The steel pedestal of a rental robot is boxed in by two half shells. This is the rear one, through which the operator plugs in the cables.

Datum: floor level at the pedestal's centre.
- It covers the back and the rear half of both sides, up to 748 mm. The front shell meets it at the centre plane with a 1 mm gap.
- Foot plate: 547 mm square, 20 mm thick. M6 threads in its edges, 10 mm up: two at the back, ±180 mm from the middle, and one on each side, 40 mm behind the centre.
- Half a lid is welded in at the top; its 22 mm flanges lie inside the two side walls.
- Two cable sockets with levers face backwards, on a plate 85 mm inside the back wall. They fill ±77 mm across and 582 to 718 mm up, and need room for hands.
- Knocks and leaning only; indoors, dusty. 400 a year.

This shell carries nothing but knocks, so 1.5 mm DC01 sheet is enough. It is laser-cut flat, then bent twice into a U, which makes the back and both sides one piece without corner seams. The inner bend radius equals the sheet thickness. Outside it measures 550 mm, so its walls lie on the 547 mm foot plate.

Four 6.6 mm holes take the M6 screws at the foot. The top needs none, because the welded lid ties the two side walls together there.

The window is 220 × 170 mm, centred 648 mm up. It leaves 33 mm on each side of the sockets for fingers, and at least 15 mm above and below. A 15 mm strip stays over it, so the upper edge remains closed. The corners have a 20 mm radius, round which a rubber edge strip can follow. Powder coating comes after the lid is spot-welded in.

CAD program (build123d, mm):

```python
"""Rear panel."""

import math
from build123d import *

def polar(radius, angle, at=(0, 0)):
    return (at[0] + radius * math.cos(math.radians(angle)), at[1] + radius * math.sin(math.radians(angle)))


def grid(us, vs):
    return [(u, v) for u in us for v in vs]


def both(v):
    return (-v, v)


def rect(wide, high, r, at=(0, 0)):
    """An outline is a list of corner circles (u, v, r), anticlockwise, joined by their tangents; a negative r is hollow."""
    return [(at[0] + a * (wide / 2 - r), at[1] + b * (high / 2 - r), r) for a, b in ((1, -1), (1, 1), (-1, 1), (-1, -1))]


def disc(d, at=(0, 0)):
    return [(*at, d / 2)]


def grown(outline, by):
    return [(u, v, r + by) for u, v, r in outline]


CLEAR = {3: 3.4, 4: 4.5, 5: 5.5, 6: 6.6, 8: 9, 10: 11, 12: 13.5, 16: 17.5}
BOX_WIDE = 550
BOX_HIGH = 748
SKIN = 1.5
SEAM = 1
PLATE_THICK = 20
PANEL_END_SCREWS, PANEL_SIDE_SCREW = grid(both(180), [PLATE_THICK / 2]), (40, PLATE_THICK / 2)
PANEL_WINDOW = rect(220, 170, 20, (0, 648))
CUT = Mode.SUBTRACT


def level(axis, w):
    """The sketch plane square to an axis at w. Its u, v are y, z on "X"; x, z on "Y"; x, y on "Z". A slanted axis is a Plane."""
    if isinstance(axis, Plane):
        return axis.offset(w)
    return {"X": Plane.YZ.offset(w), "Y": Plane.XZ.offset(-w), "Z": Plane.XY.offset(w)}[axis]


def way(axis, a=0, b=1):
    """The direction from level a to level b."""
    return (level(axis, b).origin - level(axis, a).origin).normalized()


def tangents(outline):
    """For each corner circle of an outline, the points where the edge meets and leaves it."""
    lines = []
    for (u0, v0, r0), (u1, v1, r1) in zip(outline, outline[1:] + outline[:1]):
        a = math.atan2(v1 - v0, u1 - u0) - math.acos((r0 - r1) / math.hypot(u1 - u0, v1 - v0))
        lines.append((polar(r0, math.degrees(a), (u0, v0)), polar(r1, math.degrees(a), (u1, v1))))
    return [(lines[k - 1][1], lines[k][0]) for k in range(len(outline))]


def sketch(outline, plane=Plane.XY):
    if len(outline) == 1:
        u, v, r = outline[0]
        return plane * Face(Wire.make_circle(r, Plane((u, v, 0))))
    edges, ends = [], tangents(outline)
    for (u, v, r), (meets, leaves), (onward, _) in zip(outline, ends, ends[1:] + ends[:1]):
        if math.dist(meets, leaves) > 1e-6:
            a, b = (math.degrees(math.atan2(p[1] - v, p[0] - u)) for p in (meets, leaves))
            half = (b - a) % 360 / 2 if r > 0 else -((a - b) % 360) / 2
            edges.append(Edge.make_three_point_arc(meets, polar(abs(r), a + half, (u, v)), leaves))
        edges.append(Edge.make_line(leaves, onward))
    return plane * Face(Wire(edges))


def pad(axis, outline, a, b, mode=Mode.ADD):
    """Extrudes an outline from level a to level b."""
    return extrude(sketch(outline, level(axis, a)), abs(b - a), dir=way(axis, a, b), mode=mode)


def rods(axis, places, d, a, b, mode=Mode.ADD):
    return extrude([sketch(disc(d, at), level(axis, a)) for at in places], abs(b - a), dir=way(axis, a, b), mode=mode)


windows = [PANEL_WINDOW]

outline = rect(BOX_WIDE, BOX_WIDE, 2 * SKIN)
with BuildPart() as panel:
    pad("Z", outline, 0, BOX_HIGH)
    pad("Z", grown(outline, -SKIN), 0, BOX_HIGH, CUT)
    split(bisect_by=level("X", SEAM / 2))
    rods("X", PANEL_END_SCREWS, CLEAR[6], 0, BOX_WIDE, CUT)
    rods("Y", [PANEL_SIDE_SCREW], CLEAR[6], -BOX_WIDE, BOX_WIDE, CUT)
    for window in windows:
        pad("X", window, 0, BOX_WIDE, CUT)

result = panel.part
```
